This gear raises one mast of a lifting frame by its rack. The rack is module 4 with a 20 degree pressure angle and 40 mm wide, and its pitch line runs 36 mm from the shaft's axis.

The shaft is 30 mm in diameter with an 8 x 7 x 50 key. Measured from the middle of the rack's width, the key reaches from 15 mm outboard to 35 mm inboard, the shaft ends 22 mm outboard, and the bearing's ring begins 68 mm inboard. A loose spacer will fill whatever you leave between gear and ring.

The tooth force is 2.45 kN at up to 19 rpm, both ways. The gear runs open in a damp greenhouse, and must not creep along the shaft. Two per machine, 40 a year.

A pitch radius of 36 mm at module 4 means 18 teeth, which is just enough to avoid undercut at 20 degrees. I make it from C45: turned, hobbed, then the keyway broached and the part zinc plated.

The teeth are 40 mm wide to match the rack. By Lewis, 2450/(40 x 4 x 0.31) = 49 MPa at the root. They are cut 0.15 mm thin for backlash.

A 20 mm hub on the inboard side makes the bore 60 mm long, so it covers the whole key. The hub is 54 mm in diameter, less than the 62 mm root circle, so the hob runs out freely over it. It also carries an M6 set screw opposite the keyway, which stops the gear creeping. Between the keyway and the tooth root 12.7 mm of steel remains.

The part in CadQuery (millimetres):

```python
"""Pinion. z = 0 is the outboard face of its teeth, 20 mm outboard of the middle of the rack's width; z runs inboard."""

import math
import cadquery as cq

KEYS, KEY_HUB = {25: (8, 7, 4), 30: (8, 7, 4), 35: (10, 8, 5)}, 3.3  # DIN 6885, by shaft: width, height, depth of the seat
MODULE, PINION_TEETH, PRESSURE_ANGLE, BACKLASH = 4, 18, 20, 0.15
RACK_W = 40
RACK_PITCH, PINION_R = math.pi * MODULE, MODULE * PINION_TEETH / 2
PINION_HUB_D = 54
PINION_HUB_L = 20
LIFT_END_D = 30


def steps(start, *lands, edge=1, inside=False):
    """The (diameter, z) outline of a stepped shaft or bore from lands (diameter, end), with a lead-in chamfer at each end."""
    out, lead = [], 2 * edge if inside else -2 * edge
    for d, end in lands:
        out += [(d, start), (d, end)]
        start = end
    (d0, z0), (d1, z1) = out[0], out[-1]
    return [(d0 + lead, z0), (d0, z0 + edge), *out[1:-1], (d1, z1 - edge), (d1 + lead, z1)]


PINION = steps(0, (2 * (PINION_R + MODULE), RACK_W), (PINION_HUB_D, RACK_W + PINION_HUB_L))
PINION_BORE = steps(0, (LIFT_END_D, RACK_W + PINION_HUB_L), inside=True)

angle = math.radians(PRESSURE_ANGLE)
base, root, tip = PINION_R * math.cos(angle), PINION_R - 1.25 * MODULE, PINION_R + MODULE + 0.5


def flank(r, side):
    roll = math.acos(min(base / r, 1))
    half = (RACK_PITCH / 2 + BACKLASH) / (2 * PINION_R) - (math.tan(angle) - angle) + math.tan(roll) - roll
    return r * math.cos(half), side * r * math.sin(half)


# the two flanks of a tooth gap
lower, upper = [
    [flank(base + (tip - base) * (k / 6) ** 2, side) for k in range(7)] for side in (-1, 1)
]

gap = (
    cq.Workplane("XY")
    .moveTo(*flank(root, -1))
    .lineTo(*lower[0])
    .spline(lower[1:], includeCurrent=True)
    .lineTo(*upper[-1])
    .spline(upper[-2::-1], includeCurrent=True)
    .lineTo(*flank(root, 1))
    .threePointArc((root, 0), flank(root, -1))
    .close()
    .extrude(RACK_W)
    .edges("|Z")
    .edges("<X")
    .fillet(MODULE / 2)
)
gaps = (
    cq.Workplane("XY")
    .polarArray(0, 0, 360, PINION_TEETH)
    .eachpoint(lambda loc: gap.val().moved(loc))
)

keyway = cq.Workplane("XY").box(
    LIFT_END_D / 2 + KEY_HUB,
    KEYS[LIFT_END_D][0] + 0.02,
    RACK_W + PINION_HUB_L,
    centered=(False, True, False),
)

hub_hole = (
    cq.Workplane("YZ", origin=(-PINION_HUB_D / 2, 0, RACK_W + PINION_HUB_L / 2))
    .circle(6 / 2)
    .extrude(PINION_HUB_D / 2)
)

result = (
    cq.Workplane("XZ")
    .polyline([(d / 2, z) for d, z in PINION + PINION_BORE[::-1]])
    .close()
    .revolve(360, (0, 0, 0), (0, 1, 0))
    .cut(gaps)
    .cut(keyway)
    .cut(hub_hole)
)
```
